Fingers must be kept out of a small toothed-belt drive that turns at up to 2,400 rpm on a moving-head machine. The drive sits on a plate 64 x 140 x 8 mm. From the middle of the plate's back face, the two pulley axes lie 36 mm up and down the long way; the pulleys are 43.4 mm over their flanges and reach 33 mm forward. One of them shifts 1 mm either way to tension the belt. Each long edge of the plate has two M3 threads, 18 mm either side of the middle and 4 mm from the back face. Two fixed neighbours reach 6 mm forward of the back face: a block 72 mm from the middle, past the end with the shifting pulley, and a plate 50 mm from the middle, facing one long edge. The guard must come off for belt changes. Yearly need: 80.

A shallow box over the whole plate closes the drive from the front and all four sides. I cut it from 1.2 mm stainless 304 by laser and fold up four flanges, which needs no tool of its own at 80 a year and no paint that a belt change could chip.

Outside it is 66.4 x 143.6 x 38 mm. The plate fits between the long flanges without play, and with 0.6 mm to spare at each end. So the cover is folded 64.0 to 64.4 mm wide inside, where the screws draw the flanges in, and 143.2 to 143.6 mm long outside, as the fixed block is only 0.2 mm away. The inner face lies 3.8 mm in front of the pulleys. Each flange stops 2.9 mm short of the corner, so the folds need no corner welds.

Four 3.4 mm holes in the long flanges meet the plate's M3 threads. The screws go in from the sides, and once they are out the cover lifts straight off. The two that face the fixed plate have 16.8 mm of room, so they are turned with a ball-end key, held aslant past that plate's edge.

The part in CadQuery (millimetres):

```python
"""Belt cover, from the middle of its outer front face; z points back, and the plate's back face lies at z = 38."""

import cadquery as cq

CLEAR = {3: 3.4, 4: 4.5, 5: 5.5, 6: 6.6, 8: 9}
SHEET = 1.2
MOUNT = (64, 60)
BELT_CENTRES = 72
MOTOR_PLATE_T, MOTOR_PLATE_END, BELT_COVER_D, COVER_YS = 8, 34, 38, (-18, 18)


def channel(size, length, depth, t):
    """A sheet along y with its two long edges folded up at an inside radius of t."""
    centered = (True, True, False)
    outer = cq.Workplane("XY").box(size, length, depth, centered=centered)
    inner = cq.Workplane("XY", origin=(0, 0, t)).box(size - 2 * t, length, depth - t, centered=centered)
    return outer.faces("<Z").edges("|Y").fillet(2 * t).cut(inner.faces("<Z").edges("|Y").fillet(t))


def tray(w, h, depth, t, short=0):
    """A sheet on z = 0 with four edges folded up at a radius of t; the flanges stop short of the corners."""
    gap = 2 * t + 0.5 + short
    sides = channel(w, h - 2 * gap, depth, t)
    ends = channel(h, w - 2 * gap, depth, t).rotate((0, 0, 0), (0, 0, 1), 90)
    return (
        cq.Workplane("XY")
        .box(w - 4 * t, h - 4 * t, t, centered=(True, True, False))
        .union(sides)
        .union(ends)
    )


w = MOUNT[0] + 2 * SHEET
cover = tray(w, BELT_CENTRES + 2 * MOTOR_PLATE_END + 3 * SHEET, BELT_COVER_D, SHEET)
holes = (
    cq.Workplane("YZ")
    .pushPoints([(y, BELT_COVER_D - MOTOR_PLATE_T / 2) for y in COVER_YS])
    .circle(CLEAR[3] / 2)
    .extrude(w, both=True)
)

result = cover.cut(holes)
```
